- Drives the neck gear that turns a robot's head, 60 degrees each way, indoors and without oil.
- Datum: the motor's mounting face, upward.
- Motor shaft: 6 mm, ends at 21 mm, with a flat (5.5 across) on its last 12 mm. A 12 mm boss surrounds it up to 6 mm.
- Neck gear: acetal, module 1, 60 teeth, 20 degree pressure angle, teeth from 15 to 23 mm high. Its axis is 40 mm from the shaft.
- Peak torque on the shaft: 1 N m.
- It must come off the shaft with a hex key from the side.
- 1,000 a year.

Centres of 40 mm at module 1 leave 80 − 60 = 20 teeth. The pinion is turned from brass bar, reamed and hobbed. Brass runs well dry against acetal and cuts quickly.

The teeth are 9 mm wide, from 14.5 to 23.5, so they cover the gear's 8 mm by half a millimetre on each side. At 1 N m the tooth force is 1 / 0.010 = 100 N, and the root sees about 100 / (8 × 1 × 0.32) = 39 MPa, little for brass.

Below the teeth is a hub 14 mm across and 7 long. It starts 1.5 mm above the motor's boss and carries an M3 set screw at 11 mm height, where the shaft has its flat. With the screw in the hub, no tooth is drilled. The bore is 6.02, an easy push fit.

CAD program (CadQuery, mm):

```python
"""Pan pinion, from the hub's lower end upward; that end lies 7.5 mm above the motor's mounting face."""

import math
import cadquery as cq

MODULE = 1
PINION_TEETH = 20
BACKLASH = 0.1
PINION_HUB = 14
PINION_HUB_L = 7
PINION_W = 9
PINION_BORE = 6


def involute(plane, teeth):
    """The outline of a 20 degree spur gear with a tooth on +x."""
    pitch = MODULE * teeth / 2
    base, root, tip = pitch * math.cos(rad(20)), pitch - 1.25 * MODULE, pitch + MODULE

    def flank(r, middle, side):
        roll = math.acos(min(base / r, 1))
        half = (math.pi * MODULE / 2 - BACKLASH) / (2 * pitch) + slope(20) - rad(20) - math.tan(roll) + roll
        return (r * math.cos(middle + side * half), r * math.sin(middle + side * half))

    radii = [root + (tip - root) * k / 5 for k in range(6)]
    outline = plane.moveTo(*flank(root, 0, -1))
    for k in range(teeth):
        middle, following = 2 * math.pi * k / teeth, 2 * math.pi * (k + 1) / teeth
        outline = (
            outline.spline([flank(r, middle, -1) for r in radii[1:]], includeCurrent=True)
            .lineTo(*flank(tip, middle, 1))
            .spline([flank(r, middle, 1) for r in radii[-2::-1]], includeCurrent=True)
            .lineTo(*flank(root, following, -1))
        )
    return outline.close()


def rad(angle):
    return math.radians(angle)


def slope(angle):
    return math.tan(rad(angle))


teeth = involute(cq.Workplane("XY", origin=(0, 0, PINION_HUB_L)), PINION_TEETH).extrude(PINION_W)
set_screw = cq.Workplane("YZ", origin=(0, 0, PINION_HUB_L / 2)).circle(3 / 2).extrude(PINION_HUB)

pinion = (
    cq.Workplane("XY")
    .circle(PINION_HUB / 2)
    .extrude(PINION_HUB_L)
    .union(teeth)
    .faces(">Z")
    .workplane(origin=(0, 0, 0))
    .hole(PINION_BORE + 0.02)
    .cut(set_screw)
)

result = pinion
```
